- Holds four insulation-cutting contacts in a row on a circuit board and guides the wires into them. Each jack takes two, one turned half round: 4,000,000 a year.
- Datum: board's top face z 0; x and y from the block's centre, the row along y, the cable on the -x side (mm).
- Contacts: pitch 3.81, flat across x, 0.4 thick, 3.0 wide with barbs to 3.2, 12.6 high, pressed in from below; solder pads round their tails.
- Wires run along x, insulated to about 1 mm, and must stop with their underside at z 9.6. The 110 tool's blade enters from above on both sides of the contact and strikes with 130 N.
- Hold-downs at both ends: tenons x -2.8 to -1.6, z 5.5 to 6.8, reaching up to 1.0 into the block.
- Room: 16.3 along y, 6.1 along x, up to z 17.
- A dust cover, sold separately, clips over the top.
- V-0, -10 to 60 °C.

The tool's blow calls for a tough resin, so this is polycarbonate V0, injection moulded, 16 x 6 x 15.2 mm.

Five rounded teeth lead the wires into four slots. At the two sides a slot is 0.75 mm wide and pinches the insulation; over the middle 2.5 mm it opens to 1.6 mm for the blade. Its floor at z 9.6 stops the wire and takes the blow.

The contacts' pockets are 3.1 x 0.7 mm at the bottom, so the 3.2 mm barbs bite. Each has a funnel for the press and a wider hollow round its lower part, which stands clear of the solder pads. Blades from below form them, and a slide from above forms the tool slots.

The mortises open to the end and to the -x face, so the mould's halves release them. Small bumps on the teeth's -x side keep the dust cover on. Every feature works with the block turned half round, so one moulding serves both rows.

The part in build123d (millimetres):

```python
"""Terminal block. Its bumps are on the -x side."""

from build123d import *

PLAY = 0.1
EDGE_R = 0.3
DRAFT = 0.5
IDC_PITCH, BLOCK_L, BLOCK_W, BLOCK_H, TOOTH_W, TOOTH_ROUND = 3.81, 16, 6, 15.2, 4.3, 0.85
BASE_H, BAND_Z, BAND_TOP, SLOT_FLOOR = 4.9, 6.6, 8.9, 9.6
SLOT_W, SLOT_FLARE, TOOL_SLOT_W, TOOL_SLOT_L, TOOL_FLARE = 0.75, 0.9, 1.6, 2.5, 0.8
BUMP_Z, BUMP_R, BUMP_H, MARK_D, MARK_DEPTH = 12.4, 1.1, 0.4, 1.8, 0.05
SHEATH_W, SHEATH_L, SHEATH_H, HOLLOW_W, HOLLOW_L, HOLLOW_H = 0.7, 3.1, 12.9, 2.8, 1.6, 8.5
FUNNEL = 0.3
MORTISE_W = 1.8
MORTISE_L = 1.1
MORTISE_Z = 5.3
MORTISE_TOP = 7
SLOTS = [(k - 1.5) * IDC_PITCH for k in range(4)]
STANDING = (Align.CENTER, Align.MIN)


def teeth(slot, flare):
    """The block from the side: five teeth, rounded into slots of this width."""
    with BuildSketch(Plane.YZ) as side:
        Rectangle(BLOCK_L, BLOCK_H, align=STANDING)
        with Locations([(y, SLOT_FLOOR) for y in SLOTS]):
            Trapezoid(slot, BLOCK_H - SLOT_FLOOR, 90 + DRAFT, align=STANDING, mode=Mode.SUBTRACT)
        fillet(side.vertices().group_by(Axis.Y)[-1].sort_by(Axis.X)[1:-1], flare)
        fillet(side.vertices().group_by(Axis.Y)[1], EDGE_R)
    return side.sketch


def fork_pockets():
    """Four cross-shaped pockets, open from below, each with a funnel; their hollows stand clear of the solder pads."""
    with BuildPart() as pockets:
        with BuildSketch():
            with Locations([(0, y) for y in SLOTS]):
                Rectangle(SHEATH_W, SHEATH_L)
        extrude(amount=SHEATH_H, taper=DRAFT)
        with BuildSketch():
            with Locations([(0, y) for y in SLOTS]):
                RectangleRounded(HOLLOW_W, HOLLOW_L, EDGE_R)
        extrude(amount=HOLLOW_H, taper=DRAFT)
        with BuildSketch():
            with Locations([(0, y) for y in SLOTS]):
                Rectangle(SHEATH_W + 2 * FUNNEL, SHEATH_L - PLAY)
        extrude(amount=FUNNEL + PLAY, taper=45)
    return pockets.part


wide, slim = BLOCK_W / 2, TOOTH_W / 2
with BuildPart() as block:
    # Slots: narrow at both sides to pinch the insulation, wide between for the tool
    extrude(teeth(SLOT_W, SLOT_FLARE), amount=wide, both=True)
    Box(TOOL_SLOT_L, BLOCK_L, 2 * BLOCK_H, mode=Mode.SUBTRACT)
    extrude(teeth(TOOL_SLOT_W, TOOL_FLARE), amount=TOOL_SLOT_L / 2, both=True)
    # Section: base, sloping groove, band, teeth
    with BuildSketch(Plane.XZ) as end:
        Polygon((0, 0), (wide, 0), (wide, BASE_H), (slim, BAND_Z), (wide, BAND_Z), (wide, BAND_TOP),
                (slim, BAND_TOP), (slim, BLOCK_H), (0, BLOCK_H), align=None)
        fillet(end.vertices().group_by(Axis.Y)[-2], EDGE_R)
        fillet(end.vertices().group_by(Axis.Y)[-1].sort_by(Axis.X)[-1], TOOTH_ROUND)
        mirror(about=Plane.YZ)
    extrude(amount=BLOCK_L / 2, both=True, mode=Mode.INTERSECT)
    # Bumps that keep a dust cover; half ones at the ends
    with BuildPart():
        with Locations([(BUMP_R - BUMP_H - slim, y, BUMP_Z) for y in (-BLOCK_L / 2, -IDC_PITCH, 0, IDC_PITCH, BLOCK_L / 2)]):
            Sphere(BUMP_R)
        with Locations((-slim, 0, BUMP_Z)):
            Box(BUMP_R, BLOCK_L, BLOCK_H, mode=Mode.INTERSECT)
    # Ejector marks
    with BuildSketch(Plane.YZ.offset(slim)):
        with Locations((-IDC_PITCH, BUMP_Z), (IDC_PITCH, BUMP_Z)):
            Circle(MARK_D / 2)
    extrude(amount=-MARK_DEPTH, mode=Mode.SUBTRACT)
    # Mortises for the tenons
    with BuildSketch(Plane.YZ.offset(-wide)):
        with Locations([(side * (BLOCK_L - MORTISE_L) / 2, MORTISE_Z) for side in (-1, 1)]):
            Rectangle(MORTISE_L, MORTISE_TOP - MORTISE_Z, align=STANDING)
    extrude(amount=MORTISE_W, mode=Mode.SUBTRACT)
    add(fork_pockets(), mode=Mode.SUBTRACT)

result = block.part
```
